The back of a robot's equipment box is closed by a wall that comes off for work on the computer. Heights are above the ground, sideways distances from the centre line, seen with left as the robot's left.

- The frame's rear face is 360 mm wide, from 143 to 500 mm high. Its posts, centred 162.5 mm out, have slots for M6 nuts between 178 and 465.
- The rear tyres begin 216 mm out.
- Two stays steady a rangefinder above the frame: M4, 106 mm out, at 535.
- A 60 mm fan behind the wall, 70 right, at 405; M4 holes on a 50 mm square. Fingers must not reach it.
- Two push buttons with 16 mm threads, at 435: 10 right and 50 left.
- One a year, white.

Nothing here needs a fold, so the wall is one flat sheet of 5052-H32, 1.52 mm thick, cut by laser and powder coated white. The frame behind it gives the stiffness.

It is 360 mm wide, like the frame, and rises to 557 mm, which puts the stays' screws 22 mm below the edge. The two top corners are cut off at a slant. Four 6.6 mm holes, at 215 and 425 mm, lie over the posts' slots, so these four screws and the stays' two release the wall together with fan and buttons.

The fan blows through seven slots cut into the sheet itself, which saves a bought guard. Each is 4 mm high, too narrow for a finger, and their lengths, from 34 to 54 mm, follow the fan's round opening. The buttons have 16.2 mm holes.

CAD program (OpenSCAD, mm):

```openscad
// Rear plate, laid flat and seen from inside the box: x to the robot's left from the centre line, y up from the ground, z forward.

$fn = 96;

SKIN = 1.52;
FLOOR = 3.04;
// clearance holes
PASS_4 = 4.5;
PASS_6 = 6.6;
PROFILE = 35;
HALF = 180;
CLEARANCE = 140;
MID = PROFILE / 2;
Y_RAIL = HALF - MID;
Z_FLOOR = CLEARANCE + FLOOR;
SIDES = [-1, 1];  // right, left
END_SCREWS = [for (s = SIDES, z = [215, 425]) [s * Y_RAIL, z]];
REAR_TOP = 557;
REAR_CLIP = [45, 42];
FAN_AT = [-70, 405];  // on the rear plate
BUTTONS_AT = [
    [-10, 435],  // Reset button
    [50, 435],   // Release button
];
BUTTON_HOLE = 16.2;
FAN = 60;
FAN_SCREWS = 50;
SCANNER_HALF = 90;
Z_STAY = 535;
Y_STAY_SCREW = SCANNER_HALF + 16;

FAN_SCREWS_AT = [for (a = SIDES, b = SIDES) FAN_AT + [a, b] * FAN_SCREWS / 2];
STAY_SCREWS_AT = [for (s = SIDES) [s * Y_STAY_SCREW, Z_STAY]];

module outline(points, radius) {
    offset(r = radius) offset(delta = -radius) polygon(points);
}

module holes(points, d) {
    for (p = points) translate(p) circle(d = d);
}

module slot(length, width) {
    hull()
        for (s = SIDES)
            translate([s * (length - width) / 2, 0]) circle(d = width);
}

module grille() {
    for (z = [-21 : 7 : 21])
        translate(FAN_AT + [0, z])
            slot(2 * round(sqrt(pow(FAN / 2 - 3, 2) - z * z)), 4);
}

edge = [
    [HALF, Z_FLOOR],
    [HALF, REAR_TOP - REAR_CLIP[1]],
    [HALF - REAR_CLIP[0], REAR_TOP],
];

linear_extrude(height = SKIN)
    difference() {
        outline(concat(edge, [for (i = [2 : -1 : 0]) [-edge[i][0], edge[i][1]]]), 3);
        holes(END_SCREWS, PASS_6);
        holes(concat(FAN_SCREWS_AT, STAY_SCREWS_AT), PASS_4);
        holes(BUTTONS_AT, BUTTON_HOLE);
        grille();  // the fan's grille
    }
```
